The oil tank of a hand pump has a wall in two halves that meet on its middle plane. This is the front one. Datum: the centre of the tank at its bottom edge.

- Floor: 7.9 mm steel plate, 141.7 mm wide, its front edge 71.9 mm forward, corners of 3.9 mm radius, welded in flush with the bottom.
- The lid lies inside the wall with its top face at 153 mm.
- A steel mounting plate is welded to the left side, 74 mm from the centre.
- The valve block's front face stands 71.96 mm forward. An M16 gland passes through the wall into it, on the centre line 32.9 mm up, and clamps the wall over a 24 mm copper washer.
- Pumping puts about 180 N m through the tank into the mounting plate.
- Oil-tight; damp garages; 2,000 a year.

Floor and mounting plate leave just over 3 mm for the wall, so it is 3.04 mm sheet in S235, which folds and welds easily. The half is a U, 148 mm wide, 75 mm deep and 153 mm high. A wall folded from one strip would close round the brake's tool, while a U with two bends comes off freely. It leaves two straight seams to weld.

The inside bend radius is 4 mm. That is more than the sheet's thickness, so the bend does not crack, and it follows the floor's corners with an even 0.1 mm gap for the weld.

The gland's hole is 18 mm, 1 mm clear of the thread all round, so the welded tank need not line up exactly with the block. It is laser-cut in the flat, far from either bend. The outside is powder coated with the finished tank. The inside stays bare, since paint would come off into the oil, and so does the copper washer's seat.

The part in OpenSCAD (millimetres):

```openscad
// Tank half.

$fn = 96;

light_t = 7.94;
tank_t = 3.04;
tank_w = 148;
tank_d = 150;
tank_z = 87;
tank_top = 240;
tank_bend = 4;
shell_h = tank_top - tank_z;
wall_hole = 18;
gallery_z = 25;

eps = 0.01;

// The tank from above, with its corners rounded.
module tank_plan(inset) {
    r = max(tank_bend + tank_t - inset, 2);
    offset(r = r)
        square([tank_w - 2 * (inset + r), tank_d - 2 * (inset + r)], center = true);
}

// The front half of the tank's wall.
module half() {
    linear_extrude(height = shell_h)
        intersection() {
            difference() {
                tank_plan(0);
                tank_plan(tank_t);
            }
            translate([-tank_w / 2, -tank_d / 2])
                square([tank_w, tank_d / 2]);
        }
}

// for a gland
module gland() {
    translate([0, -tank_d / 2 - eps, light_t + gallery_z])
        rotate([-90, 0, 0])
            cylinder(h = 2 * tank_t + eps, d = wall_hole);
}

difference() {
    half();
    gland();
}
```
